Six carbon rods, 1.0 mm thick, tie the two wheels of a toy's rolling cage together, and this part joins a rod's end to a wheel. With the wheel's inner lug face as datum, the rod ends 0.7 mm inward of it. The lug is 3.5 mm across, and its 2.2 mm hole is 2.6 mm long, with a mouth that opens to 2.9 mm. The wheel's rim touches the wall only 1.8 mm outside the hole's axis, and nothing may stand beyond it. The joint should bear 15 N along the rod. The second wheel is pushed onto all six rods at once, so each rod must stand square on the first. At twelve a cage, 2.4 million are needed a year.

With 2.4 million a year fitted by hand, each joint has to be a push. A PA6 moulding does this, formed between two mould halves and a side core for the rod's socket.

- The socket takes 3.8 mm of rod. Its 1.1 mm bore has four crush ribs that stand 0.2 mm tight, so variation in the rod's diameter matters little. The grooves between them hold a drop of instant adhesive. Together they should hold some 60 N against the 15 N asked; this and the barb's own hold are to be tested.
- The neck is 2.2 mm and fills the lug's hole, which holds the rod square for the second wheel.
- A 0.7 mm slit lets the 2.8 mm barb close and pass. The tip is 1.7 mm, so the lug's mouth catches it up to 0.6 mm off centre.
- The flange is 3.5 mm across and reaches 1.75 mm from the axis, just inside the rim. Behind it the body slims to 2.5 mm.

The part in CadQuery (millimetres):

```python
"""Rod fitting."""

import math
import cadquery as cq

DRAFT = 0.7
LEAD_IN = 0.3
PLAY = 0.15
WHEEL_WALL = 1.1
RIM_X = 25.2                                    # inner face of a rim
ROD_D = 1.0
ROD_LENGTH = 46.0
BOSS_D = 3.5
BOSS_HEIGHT = 1.5
LUG_HOLE = 2.2
FLANGE_T, NECK_D, BARB_D, TIP_D, HEAD_LENGTH = 0.7, LUG_HOLE, 2.8, 1.7, 2.0
SLIT, SLIT_MOUTH = 0.7, 1.2
NECK_LENGTH = BOSS_HEIGHT + WHEEL_WALL + PLAY
FITTING_D, FITTING_LENGTH = 2.5, 4.5
FITTING_X = RIM_X - BOSS_HEIGHT
SEAT_PLAY, CRUSH_ANGLE, CRUSH_BLUNT = 0.1, 30, 0.05
ROD_RIBS = (4, 0.2)


def lean(height, degrees=DRAFT):
    """How far a drafted wall moves over its height."""
    return abs(height) * math.tan(math.radians(degrees))


def both_sides(half):
    """A whole outline from its half on +x."""
    return half + [(-x, y) for x, y in reversed(half) if x]


def press_core(diameter, ribs, depth):
    """The room of a press seat from its mouth at z = 0 upward. The ribs give way, so that the hub round them is hardly stretched."""
    count, tight = ribs
    bore, crest = (diameter + SEAT_PLAY) / 2, (diameter - tight) / 2
    apex = crest - CRUSH_BLUNT
    rib = (
        cq.Workplane("XY")
        .polyline([(apex, 0), (apex + 0.5, -lean(0.5, CRUSH_ANGLE)), (apex + 0.5, lean(0.5, CRUSH_ANGLE))])
        .close()
        .extrude(depth)
    )
    core = cq.Workplane("XY").circle(bore).extrude(depth)
    for i in range(count):
        core = core.cut(rib.rotate((0, 0, 0), (0, 0, 1), i * 360 / count))
    mouth = cq.Workplane(obj=cq.Solid.makeCone(bore + 0.1, crest - 0.05, 2 * LEAD_IN))
    return core.union(cq.Workplane("XY").circle(crest).extrude(depth)).union(mouth)


def snap_fitting(flange, outside, length, rod, ribs, floor):
    """A socket toward -z and a split arrow head toward +z; the flange bears on z = 0, and the bore ends at -floor."""
    tip = NECK_LENGTH + HEAD_LENGTH
    fitting = (
        cq.Workplane("XZ")
        .polyline([(0, -length), (outside / 2 - 0.15, -length), (outside / 2, 0.15 - length), (outside / 2, -FLANGE_T),
                   (flange / 2 - 0.05, -FLANGE_T), (flange / 2, 0.05 - FLANGE_T), (flange / 2, 0), (NECK_D / 2, 0),
                   (NECK_D / 2, NECK_LENGTH), (BARB_D / 2, NECK_LENGTH), (BARB_D / 2, NECK_LENGTH + 0.5),
                   (TIP_D / 2, tip), (0, tip)])
        .close()
        .revolve(360, (0, 0, 0), (0, 1, 0))
        .cut(press_core(rod, ribs, length - floor).translate((0, 0, -length)))
    )
    # The head is oval, so that it closes to a round that passes the hole; the slit flares, so that the tips don't meet first
    around_head = (
        cq.Workplane("XY", origin=(0, 0, NECK_LENGTH))
        .circle(flange)
        .slot2D(BARB_D + 0.02, NECK_D + 0.02)
        .extrude(HEAD_LENGTH)
    )
    slit = (
        cq.Workplane("XZ")
        .center(0, tip + 0.05)
        .slot2D(2 * tip, SLIT, 90)
        .extrude(flange, both=True)
    )
    flare = (
        cq.Workplane("XZ")
        .polyline(both_sides([(SLIT / 2, NECK_LENGTH), (SLIT_MOUTH / 2, tip)]))
        .close()
        .extrude(flange, both=True)
    )
    return fitting.cut(around_head).cut(slit).cut(flare)


ROD_SOCKET = (BOSS_D, FITTING_D, FITTING_LENGTH, ROD_D, ROD_RIBS, FITTING_X - ROD_LENGTH / 2)

result = snap_fitting(*ROD_SOCKET)
```
